A small floor robot rests its nose on a swivelling caster. This part is the upright pivot that joins the caster's plastic fork to the chassis.

Heights are from the fork's underside. The fork has a 3.94 mm bore from 0 to 5.2, and must turn with the pivot. At 5.2 the fork bears on the chassis, which takes the weight. Above that, the chassis has a plain socket from 5.2 to 22, tapering from 4.55 to 4.2 mm. The pivot turns freely in it, and must not drop out when the robot is lifted. Above the socket there are 5 mm of room, reached from above and from the side. Below the fork, a roller turns 3 mm under its underside.

Worst case, the robot's full 17 N acts sideways at the floor, 24 mm below the socket's mouth. Hair, dust and damp get in. 100,000 a year.

A side force of 17 N on a 24.2 mm lever bends the pivot with 411 N mm at the socket's mouth. On a 4 mm diameter that is 411 / 6.3 = 65 MPa, easy for steel. Acetal would be at about its yield point.

The shape is a headed pin, so it is cold headed from wire: little waste, and fast at this number. Zinc plating keeps off damp.

The 4 mm shank is pressed into the fork's 3.94 bore and has 0.2 to 0.55 mm of play in the socket. A head 6.8 across and 1.4 high stops it against the fork, and stays 1.6 mm clear of the roller.

At the top, a rolled groove 3.2 across and 0.65 wide takes a standard E-clip, slid on from the side. It starts 0.2 above the socket, so the clip doesn't clamp the swivel. The groove lies above the bent length and only holds the caster's own weight. A chamfered tip finds the socket.

CAD program (OpenSCAD, mm):

```openscad
// Caster stem. Heights (z) are from the floor; the fork's underside is at z = 19.

$fn = 96;

PLAY = 0.2;  // from the socket's top to the clip's groove
FORK_Z = 19;
SOCKET_Z = 41;
STEM_D = 4;

STEM_GROOVE_Z = SOCKET_Z + PLAY;
STEM_TOP_Z = SOCKET_Z + 2.6;

// Points of an arc about c, from angle a0 to a1
function arc(c, r, a0, a1, steps = 24) =
    [for (i = [0:steps]) let (a = a0 + (a1 - a0) * i / steps) c + r * [cos(a), sin(a)]];

module caster_stem() {
    r = STEM_D / 2;
    rotate_extrude()  // groove for an E-clip DIN 6799 3.2
        polygon(concat(
            [[0, FORK_Z - 1.4]],
            arc([3.4 - 0.4, FORK_Z - 1.4 + 0.4], 0.4, -90, 0),
            [
                [3.4, FORK_Z],
                [r, FORK_Z],
                [r, STEM_GROOVE_Z],
                [1.6, STEM_GROOVE_Z],
                [1.6, STEM_GROOVE_Z + 0.65],
                [r, STEM_GROOVE_Z + 0.65],
                [r, STEM_TOP_Z - 0.4],
                [r - 0.4, STEM_TOP_Z],
                [0, STEM_TOP_Z]
            ]
        ));
}

caster_stem();
```
